This cover closes the front of a 1039 mm long linear axis, between its two end plates. Measured from the axis's underside and centreline, it stands on the base's top face, 14.5 mm up and 15.8 to 26 mm out. Eleven M2.5 threads lie there 21.6 mm out, at 39 mm, every 100 mm from 125 to 925, and 1000 mm along; a cable groove 16.8 to 19.4 mm out must be closed. Inside, carriages reach 16 mm out up to 37 mm height, 14.3 mm up to 43.5, where their screw heads end, and 11 mm above. A 33 mm wide steel strip lies centred on top at 47.5 mm, held by a 2.5 x 1 mm magnet strip 14.1 mm out. Sensor brackets bear 19 mm out and are set anywhere along the travel by M3 screws 43 mm up. Dry, dusty hall; 500 a year.

The same section is needed over more than a metre, with a bracket fixing at any point, so this is an extrusion in 6063-T6, sawn and drilled.
- A T-slot 43 mm up takes M3 thin nuts. Its mouth is 3.2 mm, its room 5.8 mm high and its lips 1 mm thick.
- The wall is 1.5 mm, with its inside 16.7 mm out, 0.7 mm clear of the carriage. It steps in to 15 mm behind the slot, above the carriage's widest part.
- The top reaches in to 11.8 mm, 0.8 mm from the carriage's neck. A groove 2.6 mm wide and 1 mm deep sets the magnet flush, so the strip lies flat.
- The foot is 5.5 mm thick and covers the cable groove. Counterbores 2.7 mm deep sink the screw heads, and stand 0.2 mm clear of the slot's bulge, so that a tool comes straight down.
- It is cut 0.3 mm short at each end for the saw's tolerance.

The model, in FreeCAD:

```python
"""Front side cover."""

import FreeCAD as App
import Part
from FreeCAD import Vector

CLEAR = {2.5: 2.9, 3: 3.4, 4: 4.5}  # clearance holes
CBORE = {2.5: (4.8, 2.7), 3: (6, 3.5), 4: (7.5, 4.2)}  # counterbores for ISO 4762: diameter, depth
BASE_L, BASE_W, BASE_H = 1039, 52, 14.5
LINE_DEEP = 0.3
LEDGE_Y = 21.6  # the covers' screws
HOLE_PITCH = 100
LEDGE_END = 39  # the first and last screws, under the sensors' brackets
LEDGE_X = [LEDGE_END, *[125 + HOLE_PITCH * k for k in range(9)], BASE_L - LEDGE_END]
LEDGE_Z, TOP_Z, EDGE = 20, 47.5, 1
WALL_Y, WALL_T = 18.2, 1.5
SEAM = 0.3  # at each end, for the saw's tolerance
BULGE_Y, BULGE_Z = 19, 37.4
SLOT_Z, SLOT_MOUTH, SLOT_H, SLOT_LIP, SLOT_ROOM = 43, 3.2, 5.8, 1, 2  # T-slot for M3 thin nuts, ISO 4035
BULGE_IN, LIP_Y, LIP_Z = 15, 11.8, 45.3
MAGNET_Y, MAGNET_W, MAGNET_T = 14.1, 2.5, 1


def pair(span):
    return (-span / 2, span / 2)


def blind(d, depth, top):
    return Part.makeCylinder(d / 2, depth, top, Vector(0, 0, -1))


def counterbored(size, depth, top):
    return blind(CLEAR[size], depth, top).fuse(blind(*CBORE[size], top))


def cover_section(side):
    w, inner, lip, step = BASE_W / 2, WALL_Y - WALL_T, BULGE_Y - SLOT_LIP, BULGE_Y - WALL_Y
    mouth, room, (near, far) = SLOT_MOUTH / 2, SLOT_H / 2, (MAGNET_Y + u for u in pair(MAGNET_W + 0.1))
    ledge = [(inner, BASE_H), (w - LINE_DEEP, BASE_H), (w, BASE_H + LINE_DEEP), (w, LEDGE_Z - EDGE), (w - EDGE, LEDGE_Z), (WALL_Y, LEDGE_Z), (WALL_Y, BULGE_Z - step), (BULGE_Y, BULGE_Z)]
    slot = [(BULGE_Y, -mouth), (lip, -mouth), (lip, -room), (lip - SLOT_ROOM, -room), (lip - SLOT_ROOM, room), (lip, room), (lip, mouth), (BULGE_Y, mouth)]
    top = [(BULGE_Y, TOP_Z - EDGE), (BULGE_Y - EDGE, TOP_Z), (far, TOP_Z), (far, TOP_Z - MAGNET_T), (near, TOP_Z - MAGNET_T), (near, TOP_Z), (LIP_Y, TOP_Z)]
    inside = [(LIP_Y, LIP_Z), (BULGE_IN, LIP_Z), (BULGE_IN, BULGE_Z + inner - BULGE_IN), (inner, BULGE_Z)]
    return [(side * y, z) for y, z in ledge + [(y, SLOT_Z + z) for y, z in slot] + top + inside][::side]


side = -1

points = [Vector(SEAM, y, z) for y, z in cover_section(side)]
section = Part.Face(Part.makePolygon(points + points[:1]))
cover = section.extrude(Vector(BASE_L - 2 * SEAM, 0, 0))
cover = cover.cut([counterbored(2.5, LEDGE_Z - BASE_H, Vector(x, side * LEDGE_Y, LEDGE_Z)) for x in LEDGE_X])

result = cover
Part.show(result)
```
